Carrier tape with round 1.5 mm holes every 4 mm is drawn along by this wheel, whose axis lies 19 mm below the tape's underside; each 12° step of a ratchet on the same hub must move the tape by one hole. The hub's seat is 12.03 mm across, and two 2.00 mm dowels, opposite each other at 9 mm radius, set the angle: when a feed ends they lie in line with the tape, then the wheel is drawn back 1°, and there the middle between two holes must stand straight above the axis. A guide 0.8 mm above the tape's underside has a 2.2 mm wide slot for the teeth, a jammed tape can put 19 N on one tooth, and 3,000 wheels a year must each last a million cycles in paper dust.

A 12° step means 30 teeth, and 30 × 4 mm puts the pitch circle at 38.2 mm. The root circle is 38 mm, so the tape lies on it with the pitch line just inside its thickness.

The wheel is blanked from hardened 0.8 mm spring steel strip, so no later heat treatment can warp it. The seats are reamed and the wheel is blackened.

- **Tooth section:** 1.2 mm wide at the root and 0.8 mm thick, 1.44 mm across the corners, which enters a 1.5 mm hole. Strip 1 mm thick would measure 1.56 mm and jam.
- **Tooth height:** 1.2 mm, tapering to 0.56 mm so that it slips in and out. The tip reaches 0.4 mm into the guide's slot.
- **Strength:** 19 N at the very tip gives about 120 MPa at the root.
- **Angle:** the teeth sit 1° ahead of the dowel line, which the 1° draw-back cancels. With the seat and dowel holes alone, the wheel also goes onto its dowels wrong way up; the teeth then sit 1° behind, and after the draw-back the tape stands 2°, or 0.67 mm, off. A third hole, 3 mm across at 14 mm radius and 45° from the dowel line, therefore takes a peg in the press tool. The tool is lined up on the dowels, so its peg enters only when the wheel is the right way up.
- **Holes:** 12.00 mm and 1.98 mm, both press fits, so no play reaches the tape. The tool's peg is 2.8 mm, loose in its 3 mm hole, and leaves the angle to the dowels.

The part in CadQuery (millimetres):

```python
"""Sprocket. Teeth for the 1.5 mm holes at 4 mm pitch of EIA-481 tape, whose pockets lie midway between two holes."""

import math

import cadquery as cq


def polar(radius, angle):
    return radius * math.cos(math.radians(angle)), radius * math.sin(math.radians(angle))


TEETH, SPROCKET_R, TOOTH_HEIGHT, SPROCKET_T = 30, 19, 1.2, 0.8
STEP = 360 / TEETH
DROP = 1
HUB_D = 12
WHEEL_DOWELS, DOWEL_HOLE = ((9, 0), (-9, 0)), 1.98   # they lead the sprocket onto its seat, in line with the ratchet
TOOL_PEG, PEG_HOLE = polar(14, 45), 3    # the press tool's peg takes the sprocket only the right way up

tooth = ((0, -1.8), (0.5, -1.6), (TOOTH_HEIGHT, -0.8), (TOOTH_HEIGHT, 0.8), (0.5, 1.6), (0, 1.8))
sprocket = (
    cq.Workplane("XY")
    .polyline([polar(SPROCKET_R + r, 90 + DROP + (k + 0.5) * STEP + a) for k in range(TEETH) for r, a in tooth])
    .close()
    .extrude(SPROCKET_T)
    .faces(">Z")
    .workplane(origin=(0, 0, 0))
    .hole(HUB_D)
    .pushPoints(WHEEL_DOWELS)
    .hole(DOWEL_HOLE)
    .pushPoints([TOOL_PEG])
    .hole(PEG_HOLE)
)

result = sprocket
```
